- Users lift a tinted lid on a sloping console to reach a welding source's panel. This is what they take hold of, often in gloves.
- Lid: flat polycarbonate, 2 mm thick, sloping at 58°, hinged along its upper edge. It should not be drilled.
- Place: near the lower edge, 151 mm from the hinge pins. The lid ends 15 mm below the part's middle.
- The hinges hold the lid by friction, 0.6 N m together.
- Load: 4 N and the lid's weight in normal use; 50 N when someone tugs.
- Indoors, with welding dust.
- 300 a year.

Because the lid stays undrilled, the pull is bonded on, and its foot sets the strength. The foot is 14 x 80 mm. A 50 N tug at the lip, square to the lid and about 4 mm off centre, loads the adhesive with 50 / 1,120 + 200 / 2,613 = 0.12 MPa. A tug along the slope is worse, because it acts 22 mm above the lid: 50 x 22 / 2,613 = 0.42 MPa. A two-part structural adhesive suited to nylon and polycarbonate holds several times that.

From the foot a 6 mm wall rises to a lip, 24 mm above the lid. The lip points down the slope, toward the user. Under it there is a space about 15 mm high and 10 mm deep, so gloved fingertips hook in and lift. At 80 mm it is wide enough for three gloved fingers.

I print it from nylon powder and dye it black. At 300 a year no mould is needed, and PA12 is tough enough for knocks. The upper edges are rounded.

CAD program (build123d, mm):

```python
"""Lid pull."""

from build123d import *

PULL = (14, 80, 24)


def outline(points, plane=Plane.XY):
    """A face through corners (x, y) or (x, y, fillet radius), laid on a plane."""
    face = Face(Wire.make_polygon([p[:2] for p in points]))
    for p in points:
        if len(p) > 2:
            face = face.fillet_2d(p[2], [face.vertices().sort_by_distance((p[0], p[1], 0))[0]])
    return plane.location * (face if face.normal_at().Z > 0 else -face)


deep, wide, high = PULL
with BuildPart() as pull:
    extrude(outline([(-deep / 2, 0), (deep / 2, 0), (deep / 2, 3), (-1, 4, 2), (-1, high - 5, 3), (deep / 2 + 2, high - 4), (deep / 2 + 2, high, 1.5), (-deep / 2, high, 5)], Plane.XZ), wide / 2, both=True)

result = pull.part
```
